Design the piece that carries a powered left knee's torque from its sensor to the shank's upright. Ten are needed a year.

Take the knee axis as datum, with x forward and y up. Depths count from the main plate's inner face.

- The sensor's outer face lies 34.4 mm outward: 41 mm across, four M5 threads on a 25.4 mm circle at 45° to x and y.
- A 7 mm pivot stub, 7.04 mm where it grips, is pressed into your piece on the axis, and has to stay square. Its 8 mm pilot slides 3 mm deep into the sensor's bore.
- The bridge that holds the stub's outer bearing turns past over your piece. Its inner face lies 38.6 mm outward.
- The upright is a 19 × 5 mm bar centred on x = −14.5. Its outer face lies 3 mm inward and its top end is at y = −35. Two M4 screws pass through it at y = −44 and −56, with their heads on your side.
- Between the two, the main plate and the chain turn past, within 32 mm of the axis.

The peak torque is 16.1 N·m. The piece is worn in the open, near hands and clothing.

The torque has to step inward by 37 mm and pass round the outside of the chain. A bent strip would need a tight bend in strong aluminium, so I mill the piece from solid 7075.

- **Disc:** 41 mm like the sensor, 3.6 mm thick, with countersunk holes, which leaves 0.6 mm under the bridge. Each M5 screw sees 16.1 / (4 × 0.0127) = 317 N. The stub's hole goes through the full thickness. That is only half the stub's diameter, so the pilot in the sensor's bore has to help keep it square.
- **Step:** a wall 24 mm wide and 4 mm thick. Its inner face at y = −33 clears the plate by 1 mm. The knee torque twists it: 16,100 / (0.3 × 24 × 4²) = 140 MPa of shear, about half of what 7075 bears before it yields. Fillets of 2 mm ease its inner corners.
- **Tab:** 4 mm thick, with a 19.3 mm channel. Lips 4.8 mm deep hold the upright's edges, so the bar can't pivot on its two screws.
- **Edges:** sharp milled edges won't do near hands and clothing, so a 0.5 mm chamfer runs round the whole outer side of disc, wall and tab. The edges on the inner side, toward sensor, plate and upright, are left square in the program and broken by 0.5 mm by hand after milling.

CAD program (OpenSCAD, mm):

```openscad
// Shank bracket left. It is drawn as the right one, with z outward from the main plate's inner face, then mirrored: in the result, outward is -z.

$fn = 96;
eps = 0.1;

CLEAR = [[2.5, 2.9], [3, 3.4], [4, 4.5], [5, 5.5]];
SINK = 2.26;  // countersink over the thread's size, for ISO 10642 heads
LEAD_IN = 0.3;
PAIR = 12;  // between the upright's two screws
SPROCKET_TOP = 9;
SENSOR_D = 41;
SENSOR_L = 25.4;
SENSOR_PCD = 25.4;
DISC_Z = SPROCKET_TOP + SENSOR_L;
OUTER_STUB_D = 7;
BAR_W = 19;
BAR_T = 5;
BAR_Z = -3;
BAR_PLAY = 0.3;
SHANK_SCREW = -44;
SHANK_X = -14.5;  // the shank upright runs behind the knee's axis
DISC_T = 3.6;
TAB_W = 24;
TAB_T = 4;
TAB_END = -62;
STEP_Y = -33;
STEP_T = 4;
STEP_R = 5;
STEP_FILLET = 2;
NECK_Y = -28;
NECK_ROOT = [-10, -12];
NECK_R = 4;
NECK_FRONT_R = 6.5;
TAB_CORNER = 1.5;
TAB_LIP = 4.8;
BRACKET_EDGE = 0.5;  // round the outer side; the inner side's edges are broken as much by hand

TAB_FRONT = SHANK_X + TAB_W / 2;
TAB_BACK = SHANK_X - TAB_W / 2;

top = DISC_Z + DISC_T;
tab = BAR_Z + TAB_T;
low = BAR_Z - TAB_LIP;
back = STEP_Y - STEP_T;

function polar(r, a) = r * [cos(a), sin(a)];

function arc(centre, r, from, to) =
    let (n = ceil($fn * abs(to - from) / 360))
    [for (k = [0:n]) centre + polar(r, from + (to - from) * k / n)];

function sink_depth(d) = (SINK * d - lookup(d, CLEAR)) / 2;

// A solid through [z, points] sections, all with equally many points, counterclockwise.
module loft(sections) {
    n = len(sections[0][1]);
    last = len(sections) - 1;
    polyhedron(
        points = [for (s = sections) for (p = s[1]) [p.x, p.y, s[0]]],
        faces = concat(
            [[for (i = [0:n - 1]) i]],
            [for (k = [0:last - 1]) for (i = [0:n - 1])
                [k * n + i, (k + 1) * n + i, (k + 1) * n + (i + 1) % n]],
            [for (k = [0:last - 1]) for (i = [0:n - 1])
                [k * n + i, (k + 1) * n + (i + 1) % n, k * n + (i + 1) % n]],
            [[for (i = [n - 1:-1:0]) last * n + i]]
        )
    );
}

// A hole from z0 up to z1, with a lead-in at either mouth.
module bore(d, z0, z1, lead0 = 0, lead1 = 0) {
    translate([0, 0, z0 - eps]) cylinder(d = d, h = z1 - z0 + 2 * eps);
    if (lead0 > 0)
        rotate_extrude()
            polygon([[0, z0 - eps], [d / 2 + lead0, z0 - eps], [d / 2 + lead0, z0],
                     [d / 2, z0 + lead0], [0, z0 + lead0]]);
    if (lead1 > 0)
        rotate_extrude()
            polygon([[0, z1 - lead1], [d / 2, z1 - lead1], [d / 2 + lead1, z1],
                     [d / 2 + lead1, z1 + eps], [0, z1 + eps]]);
}

SENSOR_SCREWS = [for (a = [45, 135, 225, 315]) polar(SENSOR_PCD / 2, a)];
SHANK_SCREWS = [for (k = [0, 1]) [SHANK_X, SHANK_SCREW - k * PAIR]];

// Disc, slanted neck and tab, from the outer side.
function shank_bracket_profile(inset = 0) =
    let (
        front = [TAB_FRONT, NECK_Y],
        r = SENSOR_D / 2,
        touch = atan2(front.y, front.x) + acos(r / norm(front)),
        slant = atan2(NECK_Y - NECK_ROOT.y, TAB_BACK - NECK_ROOT.x),
        along = polar(1, slant),
        out = polar(1, slant - 90),
        h = NECK_ROOT * out + NECK_R,
        root = h * out + sqrt(pow(r + NECK_R, 2) - h * h) * along,
        root_angle = 360 + atan2(root.y, root.x)
    )
    concat(
        arc([0, 0], r - inset, touch, root_angle),
        arc(root, NECK_R + inset, root_angle - 180, slant + 90),
        arc([TAB_BACK + NECK_R, NECK_Y - NECK_R * tan((-90 - slant) / 2)],
            NECK_R - inset, slant - 90, -180),
        arc([TAB_BACK + TAB_CORNER, TAB_END + TAB_CORNER], TAB_CORNER - inset, 180, 270),
        arc([TAB_FRONT - TAB_CORNER, TAB_END + TAB_CORNER], TAB_CORNER - inset, 270, 360),
        arc([TAB_FRONT + NECK_FRONT_R, NECK_Y - NECK_FRONT_R * tan(-touch / 2)],
            NECK_FRONT_R + inset, 180, touch + 180)
    );

// The step inward to the tab, as (y, z).
function step_profile(inset = 0) =
    let (y0 = back - 13, y1 = back + STEP_R + 0.5)
    concat(
        [[y0, low], [y1, low], [y1, top - inset]],
        arc([back + STEP_R, top - STEP_R], STEP_R - inset, 90, 180),
        arc([back - STEP_FILLET, tab + STEP_FILLET], STEP_FILLET + inset, 0, -90),
        [[y0, tab - inset]]
    );

// The bracket's outline from the lip up to z, chamfered at the top.
module plate(z) {
    loft([[low, shank_bracket_profile()],
          [z - BRACKET_EDGE, shank_bracket_profile()],
          [z, shank_bracket_profile(BRACKET_EDGE)]]);
}

// The wall and its two bends, chamfered along both sides.
module step() {
    translate([TAB_BACK, 0, 0])
        rotate([90, 0, 90])
            loft([[0, step_profile(BRACKET_EDGE)],
                  [BRACKET_EDGE, step_profile()],
                  [TAB_W - BRACKET_EDGE, step_profile()],
                  [TAB_W, step_profile(BRACKET_EDGE)]]);
}

// The room under the disc, inside the wall.
module inner_space() {
    rotate([90, 0, 90])
        linear_extrude(2 * SENSOR_D, center = true)
            polygon(concat(
                [[STEP_Y, low - 1], [SENSOR_D, low - 1], [SENSOR_D, DISC_Z]],
                arc([STEP_Y + STEP_FILLET, DISC_Z - STEP_FILLET], STEP_FILLET, 90, 180)
            ));
}

module shank_bracket_right() {
    difference() {
        union() {
            intersection() {
                plate(top);
                translate([-SENSOR_D, back + STEP_R, low - 1])
                    cube([2 * SENSOR_D, 2 * SENSOR_D, top - low + 2]);
            }
            step();
            plate(tab);
        }
        inner_space();
        // channel for the upright
        translate([SHANK_X - (BAR_W + BAR_PLAY) / 2, STEP_Y + 1 + TAB_END, BAR_Z - BAR_T])
            cube([BAR_W + BAR_PLAY, -TAB_END, BAR_T]);
        bore(OUTER_STUB_D, DISC_Z, top, LEAD_IN);
        for (p = SENSOR_SCREWS)
            translate(p) bore(lookup(5, CLEAR), DISC_Z, top, 0, sink_depth(5));
        for (p = SHANK_SCREWS)
            translate(p) bore(lookup(4, CLEAR), BAR_Z, tab, 0, sink_depth(4));
    }
}

mirror([0, 0, 1]) shank_bracket_right();
```
